In a toy's greased gearbox, one double gear has to link a fast pinion above to a slow gear below, with a ratio of 4 at each mesh. It turns at 560 rpm on a fixed steel shaft of 2.0 mm. Yearly need: 100,000.

Both mates share one axis, 11.25 mm from this shaft. Teeth are module 0.5, 20°. Heights are from the lower thrust face:
- slow gear: 36 teeth, shift −0.3, tip diameter 18.9, from 0.4 to 3.2 mm, and up to 0.6 mm higher while the clutch slips;
- fast pinion: 9 teeth, shift +0.3, tip diameter 5.75, from 9.2 to 12.1 mm;
- a collar on the mates' shaft, 5.6 mm across, ends at 8.7 mm;
- a disc of 19.1 mm diameter on that shaft begins at 12.1 mm.

The upper thrust lug is at 11.6 mm and bears 1.7 to 3.5 mm from the shaft's axis. A slipping clutch limits the tooth force at the slow gear to 10 N.

With 11.25 mm centres and module 0.5, each mesh has 45 teeth in all. This part therefore has a 9-tooth pinion below and a 36-tooth wheel above. The pinion's profile is shifted out by 0.3, which thickens its roots, and the wheel's is shifted in to keep the centres.

The pinion is 4 mm long and covers the slow gear's full 2.8 mm, also when the slipping clutch lifts it by 0.6 mm. A tooth's root is 0.71 mm thick, and a force at its tip has a lever of 1.1 mm, so the form factor is only 0.19. There 10 N gives about 10/(2.8 × 0.5 × 0.19) = 38 MPa. Acetal yields at about 65 MPa and carries this while the clutch slips. The wheel sees a quarter of that force and is 2 mm thick. It passes 0.7 mm over the collar and 0.7 mm under the disc. Overall length is 11.2 mm, for 0.4 mm of end play.

It is injection moulded with all teeth in one mould half, so the two sets stay true to each other. The gate sits in a groove 0.4 mm deep in the wheel's top face, outside the thrust lug's track, so its stub cannot touch the disc. The bore is 2.1 mm.

The model, in build123d:

```python
"""Lay gear. The brief's lower thrust face lies at z = 46.2; the gear is drawn midway in its end play."""

import math
from build123d import *

DRAFT = 1
LEAST_DRAFT = 0.8
MODULE, PINION_TEETH, WHEEL_TEETH, SHIFT, SHAFT_D = 0.5, 9, 36, 0.3, 2
TOOTH = {PINION_TEETH: (0.95, 1.4, 0.01), WHEEL_TEETH: (1.2, 1.25, 0.06)}
RUNNING = 0.1
BORE_SEAT = 2.8
LAY_Z = (46.4, 50.4, 55.6, 57.6)
GATE_POCKET = 0.4


def slope(degrees):
    return math.tan(math.radians(degrees))


def rod(at, d, start, end, draft=0):
    """A round of diameter d at start, which widens by its draft toward end."""
    wide = d + 2 * abs(end - start) * slope(draft)
    low, high = (d, wide) if end > start else (wide, d)
    base = at.offset(min(start, end))
    return Solid.make_cone(low / 2, high / 2, abs(end - start), base) if draft else Solid.make_cylinder(d / 2, abs(end - start), base)


def turned(profile, at=Plane.XY):
    """A profile of (radius, height) revolved about the plane's axis."""
    with BuildPart() as part:
        with BuildSketch(Plane(at.origin, at.x_dir, -at.y_dir)):
            Polygon(*profile, align=None)
        revolve(axis=Axis(at.origin, at.z_dir))
    return part.part


def cut(*tools):
    add(list(tools), mode=Mode.SUBTRACT)


def teeth(count, phase=0):
    """An involute gear's outline, 20 degrees; pinions are shifted out and wheels in. phase is in pitches."""
    shift = SHIFT if count == PINION_TEETH else -SHIFT
    pitch = MODULE * count / 2
    base = pitch * math.cos(math.radians(20))
    addendum, dedendum, backlash = TOOTH[count]
    tip, root = pitch + MODULE * (shift + addendum), pitch + MODULE * (shift - dedendum)

    def flank(r, tooth, side):
        lean = math.acos(min(base / r, 1))
        half = (MODULE * (math.pi / 2 + 2 * shift * slope(20)) - backlash) / (2 * pitch) + slope(20) - math.radians(20) - math.tan(lean) + lean
        a = 2 * math.pi * (tooth + phase) / count + side * half
        return r * math.cos(a), r * math.sin(a)

    with BuildSketch() as outline:
        with BuildLine():
            for k in range(count):
                ThreePointArc(flank(base, k, -1), flank((base + tip) / 2, k, -1), flank(tip, k, -1))
                Line(flank(tip, k, -1), flank(tip, k, 1))
                ThreePointArc(flank(tip, k, 1), flank((base + tip) / 2, k, 1), flank(base, k, 1))
                Polyline(flank(base, k, 1), flank(root, k, 1), flank(root, k + 1, -1), flank(base, k + 1, -1))
        make_face()
    return outline.face()


def gear(count, low, high, phase=0):
    return Solid.extrude(teeth(count, phase).moved(Pos(0, 0, low)), (0, 0, high - low))


def shaft_bore(d, low, high, at=Plane.XY, blind=True):
    """A bore with a lead-in at its low end; a deep blind one has draft up to its seat."""
    r, seat = d / 2, [(d / 2, high - BORE_SEAT)] if blind and high - low > BORE_SEAT + 1.5 else []
    mouth_r = r + len(seat) * (high - low - BORE_SEAT) * slope(LEAST_DRAFT)
    return turned([(0, low), (mouth_r + 0.2, low), (mouth_r, low + 0.3), *seat, (r, high), (0, high)], at)


low, hub, wheel, top = LAY_Z
with BuildPart() as lay:
    add([gear(PINION_TEETH, low, hub), rod(Plane.XY, 5.9, hub, wheel, DRAFT), gear(WHEEL_TEETH, wheel, top)])
    cut(shaft_bore(SHAFT_D + RUNNING, low, top, blind=False))
    cut(turned([(4, top), (4.3, top - GATE_POCKET), (6.7, top - GATE_POCKET), (7, top)]))  # sinks the gate's stub: it has 1.1 of room under the disc

result = lay.part
```
